Needed: the rear wall of a welded control cabinet on a driverless cart carrier. It closes the cabinet toward the cart and carries the electronics.

Heights are from the cabinet floor's top, widths from the centre line.
1. It fits between side skins whose inner faces are at ±293 mm, and between floor and top plate, 730 mm apart.
2. A mounting plate with electronics and wiring, 12 kg together, needs M6 fixings at ±180 mm, 61 and 477 mm up. The plate's rear face lies 10 mm ahead of the cabinet's outer rear face.
3. A barcode reader inside looks at the cart. Its centre is 602 mm up, its M4 threads are at ±38 mm, and its field of view at the wall is 46 × 20 mm.
4. A cart's handle can come within 7 mm behind, so nothing may stand out more than 5 mm. Up to 62 mm a rubber guard lies flat on the outer face, and nothing may stand out there at all.
5. Jolts of 3 g; daily wiping.
6. Quantity: 60 a year.

The neighbours fix the outline at 586 × 730 mm. What remains is how the wall carries its load with a smooth outside.

I use flat 3 mm stainless 304, laser cut and welded to the skins round it. It resists disinfectant even where the coating is scratched.

The mounting plate hangs on four clinched M6 standoffs, 10 mm long. They are of hardened stainless steel, because softer ones don't bite into 304. They sit in 8.7 mm holes and end flush with the outer face, so no screw head stands out there. Their length sets the plate's distance directly. The holes are drilled, because the standoffs grip by the hole's edge. At 3 g the 12 kg puts about 88 N on each.

For the reader there is a window of 50 × 24 mm with 4 mm corners, 2 mm larger all round than its field of view. Two 4.5 mm holes beside it take M4 screws from outside. Their low heads stay within the 5 mm allowed.

The part in CadQuery (millimetres):

```python
"""Cabinet back. z is the height above the ground: the cabinet floor's top, from which the brief measures, is z = 338.
The outer face is y = 0, and the cabinet's inside lies toward -y."""

import cadquery as cq

PASS = {3: 3.4, 4: 4.5, 5: 5.5, 6: 6.6, 8: 9, 10: 11, 12: 13.5}
STANDOFF_HOLE = 8.7  # M6 clinch standoff
HALF = 295
NOSE_TOP = 334
SKIN_T = 2
LID_T = 4
BACK_T = 3
CABINET_Z = NOSE_TOP + LID_T
CABINET_TOP = 1072
DOOR_Z = 607
READER_Z, READER_PITCH = 940, 76
BACKPLATE_BOLTS = [(x, DOOR_Z + z) for x in (-180, 180) for z in (-208, 208)]

HOOD_TOP = CABINET_TOP - LID_T
READER_BOLTS = [(x, READER_Z) for x in (-READER_PITCH / 2, READER_PITCH / 2)]

back = (
    cq.Workplane("XZ")
    .moveTo(0, (CABINET_Z + HOOD_TOP) / 2)
    .rect(2 * (HALF - SKIN_T), HOOD_TOP - CABINET_Z)
    .extrude(BACK_T)
    .pushPoints(BACKPLATE_BOLTS)
    .circle(STANDOFF_HOLE / 2)
    .cutBlind(BACK_T)
    .pushPoints(READER_BOLTS)
    .circle(PASS[4] / 2)
    .cutBlind(BACK_T)
)

# the barcode reader looks at the cart
reader_window = (
    cq.Workplane("XZ")
    .moveTo(0, READER_Z)
    .rect(50, 24)
    .extrude(BACK_T)
    .edges("|Y")
    .fillet(4)
)

result = back.cut(reader_window)
```
